We need the white outer skin of a cat toy that stands on the floor. It frames a mint-coloured ball, which must show at the front, over the top and at the rear. Measure from the centre of the floor, x right, y rearward, z up, in mm.

The base below has a radius of 75 at the floor. Its outer edge ends at z 2.85, and a lip of radius 72.7 rises inside the skin to z 8. Its four screw seats are at (±47, ±41, 44). It has openings 74 wide and 14 high front and rear, and 54 wide and 53 high at the sides, which the skin continues.

The ball has a radius of 60 about z 35, but below z 38 it flares by 3° for draft, to a radius of 60.6 at z 25. Its raw edges, at x ±40 at the bottom (±37 near the top) and z 25, must stay hidden. Two lugs on it, at (±44, 0), have their tops at z 68.

All screws are 2.3 mm and come from below. A landing cat may pull 50 N on each lug's screw. Yearly need: 50,000.

The skin must frame the ball, hide its edges and take six screws. I mould it in white ABS with a 2 mm wall, so the colour goes right through.

The skirt has 1.5° of draft up to 20 mm and then runs into an arc of 80 mm radius. Opening and arches all lie in the line of draw. The two mould halves shut on each other there, and no slide is needed.

The opening is 66 mm wide and starts 29 mm up, so it covers the ball's edges by almost 4 mm or more. Its rim ends in a blunt land of 0.6 mm all round and stays 0.15 mm off the ball. A bevel leads into it, with its outer crease blended at 3 mm radius. Along the lower edges, front and rear, the bevel's inner edge follows the ball's flare. Without that it would lie 0.4 mm further in at z 29, and the land there would be only 0.2 mm.

The six bosses are 4.6 mm across, with pilot holes for the screws. Ribs of 1.2 mm tie the four lower ones to the wall and are thin enough to limit sink marks.

The model, in CadQuery:

```python
"""Shell."""

import math
import cadquery as cq


def sin(degrees):
    return math.sin(math.radians(degrees))


def cos(degrees):
    return math.cos(math.radians(degrees))


def tan(degrees):
    return math.tan(math.radians(degrees))


def polar(radius, degrees, about=(0, 0)):
    return about[0] + radius * cos(degrees), about[1] + radius * sin(degrees)


WALL = 2
RIB = 1.2
FINE_DRAFT = 0.5  # ribs and bores
SEAM = 0.15  # between two mouldings
BOSS_D = 4.6
PILOT_D = 1.8
SPIGOT_DEPTH = 1
FOOT_R = 75
SKIRT_H, SKIRT_DRAFT = 20, 1.5
DOME_ARC = 80
RIM_Z = 3
ARC_R = FOOT_R - SKIRT_H * tan(SKIRT_DRAFT) - DOME_ARC * cos(SKIRT_DRAFT)
ARC_Z = SKIRT_H - DOME_ARC * sin(SKIRT_DRAFT)
OPENING = (33, 29, 18)  # half width, lower edge, corner radius; alike at the rear
BEVEL = (41, 18.5, 30)  # the same for the crease round it
LAND, CREASE_R = 0.6, 3  # blunt edge of the opening; blend of the crease
DECK_Z = 14  # top of the low arches
ARCH_HALF, ARCH_SLOPE, ARCH_R = 37, 52, 20
SIDE_HALF, SIDE_TOP, SIDE_DRAFT = 27, 53, 5
TOWER_X, TOWER_Y, TOWER_Z = 47, 41, 44  # where base and shell are screwed together
TOWERS = [(sx * TOWER_X, sy * TOWER_Y) for sx in (-1, 1) for sy in (-1, 1)]
EAR_X = 44
EAR_Z = 68
EARS = [(-EAR_X, 0), (EAR_X, 0)]
BALL_R, BALL_Z, BALL_DRAFT = 60, 35, 3
PAD_ANGLE = math.degrees(math.atan2(TOWER_Y, TOWER_X))
PAD_ANGLES = (PAD_ANGLE, 180 - PAD_ANGLE, 180 + PAD_ANGLE, -PAD_ANGLE)


def taper(points, d, root, tip, draft=FINE_DRAFT):
    """Round bosses, or the holes of core pins, along z: d across at the tip and wider toward the root."""
    length = abs(tip - root)
    cone = cq.Solid.makeCone(d / 2 + length * tan(draft), d / 2, length, cq.Vector(0, 0, root), cq.Vector(0, 0, tip - root))
    return cq.Workplane("XY").pushPoints(points).eachpoint(lambda loc: cone.moved(loc))


def slab(xs, ys, root, tip, draft=FINE_DRAFT):
    """A rib or pocket along z that spans xs and ys at its tip and is wider toward its root."""
    (x0, x1), (y0, y1) = sorted(xs), sorted(ys)
    ends = [(root, abs(tip - root) * tan(draft)), (tip, 0)]
    rims = [
        cq.Wire.makePolygon(
            [cq.Vector(x0 - g, y0 - g, z), cq.Vector(x1 + g, y0 - g, z), cq.Vector(x1 + g, y1 + g, z), cq.Vector(x0 - g, y1 + g, z)],
            close=True,
        )
        for z, g in ends
    ]
    return cq.Solid.makeLoft(rims, True)


def about(middle, width):
    return middle - width / 2, middle + width / 2


def dome_r(z, inset=0):
    if z < SKIRT_H - inset * sin(SKIRT_DRAFT):
        return FOOT_R - z * tan(SKIRT_DRAFT) - inset / cos(SKIRT_DRAFT)
    return ARC_R + math.sqrt((DOME_ARC - inset) ** 2 - (z - ARC_Z) ** 2)


def dome_z(r):
    return ARC_Z + math.sqrt(DOME_ARC ** 2 - (r - ARC_R) ** 2)


def dome(inset=0, floor=0):
    knee, top = ((dome_r(z, inset), z) for z in (SKIRT_H - inset * sin(SKIRT_DRAFT), BALL_Z + BALL_R - 5))
    return (
        cq.Workplane("XZ")
        .moveTo(0, floor)
        .lineTo(dome_r(floor, inset), floor)
        .lineTo(*knee)
        .threePointArc(polar(DOME_ARC - inset, 30, (ARC_R, ARC_Z)), top)
        .lineTo(0, top[1])
        .close()
        .revolve(360, (0, 0, 0), (0, 1, 0))
    )


def ball(grow=0):
    """The panel's ball, with draft in place of its lower half."""
    r = BALL_R + grow
    knee, top = polar(r, BALL_DRAFT, (0, BALL_Z)), (0, BALL_Z + r)
    return (
        cq.Workplane("XZ")
        .moveTo(0, DECK_Z)
        .lineTo(knee[0] + (knee[1] - DECK_Z) * tan(BALL_DRAFT), DECK_Z)
        .lineTo(*knee)
        .threePointArc(polar(r, 45, (0, BALL_Z)), top)
        .close()
        .revolve(360, (0, 0, 0), (0, 1, 0))
    )


def saddle(outline, radius, height):
    """Points round a U-shaped outline that runs from the front over the crown to the rear, on a body of revolution."""
    half, low, corner = outline
    front = [(0, low), ((half - corner) / 2, low)] + [polar(corner, 22.5 * k - 90, (half - corner, low + corner)) for k in range(5)]
    quarter = [cq.Vector(x, -math.sqrt(radius(z) ** 2 - x * x), z) for x, z in front]
    for y in [quarter[-1].y * sin(angle) / sin(63) for angle in range(56, -1, -7)]:
        quarter.append(cq.Vector(half, y, height(math.hypot(half, y))))
    right = quarter + [cq.Vector(p.x, -p.y, p.z) for p in quarter[-2::-1]]
    return right + [cq.Vector(-p.x, p.y, p.z) for p in right[-2:0:-1]]


def bevel(sink=0):
    """All that lies above the bevel round the opening, or above a face that runs sink under it."""
    r, centre = BALL_R + SEAM + LAND, cq.Vector(0, 0, BALL_Z)

    def flared(z):
        """Radius of the bevel's inner edge, which follows the ball's draft so that the land keeps its width."""
        knee = max(z, BALL_Z + r * sin(BALL_DRAFT))
        return math.sqrt(r * r - (knee - BALL_Z) ** 2) + (knee - z) * tan(BALL_DRAFT)

    inner = saddle(OPENING, flared, lambda x: BALL_Z + math.sqrt(r * r - x * x))
    outer = saddle(BEVEL, dome_r, dome_z)

    def across(share):
        ring = [a + (b - a) * share for a, b in zip(inner, outer)]
        along = [after - before for before, after in zip(ring[-1:] + ring, ring[1:] + ring[:1])]
        return [p - (b - a).cross(way).normalized() * sink for p, a, b, way in zip(ring, inner, outer, along)]

    edge = [across(-0.1)] if sink else [[p + (centre - p) * 0.05 for p in inner], inner]
    beyond = across(1.3)
    rings = [
        [cq.Vector(p.x / 2, p.y / 2, DECK_Z + 2) for p in inner],
        *edge,
        beyond,
        [cq.Vector(1.3 * p.x, 1.3 * p.y, 2 * BALL_R) for p in beyond],
    ]
    wires = [
        cq.Wire.assembleEdges([cq.Edge.makeSpline(ring, periodic=True, parameters=list(range(len(ring) + 1)))])
        for ring in rings
    ]
    return cq.Solid.makeLoft(wires, True)


def front_arch():
    """The low arch, from the front through to the rear."""
    section = [
        (side * (ARCH_HALF - z / tan(ARCH_SLOPE)), z)
        for side, z in ((-1, -2), (1, -2), (1, DECK_Z), (-1, DECK_Z))
    ]
    return (
        cq.Workplane("XZ")
        .polyline(section)
        .close()
        .extrude(2 * FOOT_R, both=True)
        .edges("|Y and >Z")
        .fillet(ARCH_R)
    )


def side_arch():
    """The tall arch, from side to side."""
    r = (SIDE_HALF - SIDE_TOP * tan(SIDE_DRAFT)) / tan(45 - SIDE_DRAFT / 2)
    y, z = polar(r, SIDE_DRAFT, (0, SIDE_TOP - r))
    foot = y + (z + 2) * tan(SIDE_DRAFT)
    return (
        cq.Workplane("YZ")
        .moveTo(-foot, -2)
        .lineTo(foot, -2)
        .lineTo(y, z)
        .threePointArc((0, SIDE_TOP), (-y, z))
        .close()
        .extrude(2 * FOOT_R, both=True)
    )


def on_dome(edge):
    p = edge.positionAt(0.5)
    return abs(math.hypot(p.x, p.y) - dome_r(p.z)) < 0.01


def shell_outside(floor=0):
    return (
        dome(floor=floor)
        .cut(bevel())
        .faces("%BSPLINE")
        .edges()
        .filter(on_dome)
        .fillet(CREASE_R)
    )


def shell_room():
    """The hollow of the shell, round its bosses."""
    bosses = (
        cq.Workplane("XY")
        .union(taper(TOWERS, BOSS_D, TOWER_Z + 20, TOWER_Z))
        .union(taper(EARS, BOSS_D, EAR_Z + 15, EAR_Z))
    )
    rib = slab((math.hypot(TOWER_X, TOWER_Y), FOOT_R), about(0, RIB), TOWER_Z + 20, TOWER_Z + 2 * SPIGOT_DEPTH)
    for angle in PAD_ANGLES:
        bosses = bosses.union(rib.moved(cq.Location(cq.Vector(0, 0, 0), cq.Vector(0, 0, 1), angle)))
    bosses = bosses.intersect(dome(WALL / 2))
    return (
        dome(WALL)
        .cut(bevel(WALL))
        .union(ball(SEAM))
        .cut(bosses)
        .union(taper(TOWERS, PILOT_D - 0.1, TOWER_Z - 1, TOWER_Z + 11.5))
        .union(taper(EARS, PILOT_D - 0.1, EAR_Z - 1, EAR_Z + 9.5))
    )


result = shell_outside(RIM_Z).cut(shell_room()).cut(front_arch()).cut(side_arch())
```
